On the input shaft of a robot's wrist drive, one of these keeps two 10 × 19 × 5 mm ball bearings 5 mm apart, and a second fills the 5 mm between the outer bearing and the belt pulley. The shaft is 10 mm across and turns at up to 5,833 rpm; an M4 screw in its end clamps pulley, spacers and inner rings together with up to 7 kN. A fixed snap ring with a bore of 16.6 mm surrounds the second place, and the bearings' outer rings stand still from about 16 mm diameter outward. With two per arm, 240 are needed a year.

Only the inner rings may be touched, and the snap ring must stay clear of a part that spins. An outside diameter of 13 mm covers the inner ring's face and leaves 1.8 mm to the snap ring all round.

The bore is 10.1 mm, so the ring slides over the shaft and the bearings alone do the centring. That leaves a face of π/4 × (13² − 10.1²) = 53 mm², and 7 kN puts 133 MPa on it, which C45 bears unhardened.

I turn it from bar and part it off at 5 mm. The two ends must be parallel, since they set how square the bearings stand. Both places have the same length, so one part serves both.

The model, in build123d:

```python
"""Input spacer."""

from build123d import *

Z = Vector(0, 0, 1)


def turned(profile, at=(0, 0, 0), way=Z):
    """A body of revolution from (diameter, height) corners."""
    outline = Wire.make_polygon([(d / 2, 0, h) for d, h in profile])
    return Solid.revolve(Face(outline), 360, Axis.Z).moved(Plane(at, z_dir=way).location)


INPUT_SPACER = (10.1, 13, 5)


def shaft_of(profile, bore=0):
    return turned([(bore, profile[0][1]), *profile, (bore, profile[-1][1])])


bore, outside, length = INPUT_SPACER
with BuildPart() as spacer:
    add(shaft_of([(outside, 0), (outside, length)], bore))

result = spacer.part
```
